- Two of these stand out from a round nut, opposite each other; a worker turns the nut with them to set the angle of a trowel's blades.
- The nut is 88 mm across. Each handle has a radial M8 thread in its wall, which is 18 mm thick; a running thread lies inside it, so nothing may come through.
- Turning takes about 7 Nm, and sometimes only one handle can be reached.
- Room: a fixed screw head stands 119 mm from the nut's axis, and tilting brings the nut up to 10 mm nearer. At the nut's lowest position, fixed pin tips are 13 mm below the handle's axis. A disc that moves with the nut lies 27 mm below the axis, and gloved fingers must fit in between.
- Wet slurry.
- 400 a year.

A plain round bar is enough: 12.7 mm C45, turned and zinc plated. It sticks out 60 mm, so its end sweeps a radius of 104 mm and still passes the screw head by about 5 mm at full tilt.

The diameter is a compromise. A thicker bar is kinder to the hand, but this one leaves 20 mm for fingers above the disc and passes the pin tips by almost 7 mm.

With one hand on the very end of one handle, 7 Nm takes 67 N. That bends the thread's relief, 6.2 mm across, most at its inner end, 2.7 mm inside the nut's wall: 67 x 62.7 / 23.4 = 180 MPa, which C45 bears without help from the shoulder.

The M8 end is 13 mm long, so it stops 5 mm short of the running thread. The relief lets the shoulder pull up tight against the nut's round wall, and the outer end is chamfered for the palm.

The part in FreeCAD (millimetres):

```python
"""Pitch handle, drawn on end: z = 0 is the shoulder, 44 mm from the nut's axis, and the M8 end points up, towards that axis."""

import FreeCAD as App
import Part
from FreeCAD import Vector

COARSE = {3: 0.5, 4: 0.7, 5: 0.8, 6: 1, 8: 1.25, 10: 1.5, 12: 1.75}
HANDLE_L = 60


def lathe(*corners):
    """The half section of a round piece, from corners (diameter, z)."""
    points = [Vector(d / 2, 0, z) for d, z in corners]
    return Part.Face(Part.makePolygon(points + points[:1]))


def stud_end(d, tip, shoulder, pitch=None):
    """Corners of a male thread, from its chamfered tip to the relief at its shoulder."""
    pitch, way = pitch or COARSE[d], 1 if shoulder > tip else -1
    root, relief = round(d - 1.4 * pitch, 1), shoulder - way * relief_width(pitch)
    return [(root, tip), (d, tip + way * (d - root) / 2), (d, relief), (root, relief), (root, shoulder)]


def relief_width(pitch):
    return next(w for w in (2, 2.65, 3.15, 4.15, 6) if w >= 1.75 * pitch)


HANDLE_D = 12.7
HANDLE_OUTSIDE = [*stud_end(8, 13, 0), (HANDLE_D, 0), (HANDLE_D, 1 - HANDLE_L), (HANDLE_D - 2, -HANDLE_L)]

handle = lathe((0, 13), *HANDLE_OUTSIDE, (0, -HANDLE_L)).revolve(Vector(0, 0, 0), Vector(0, 0, 1), 360)

result = handle
Part.show(result)
```
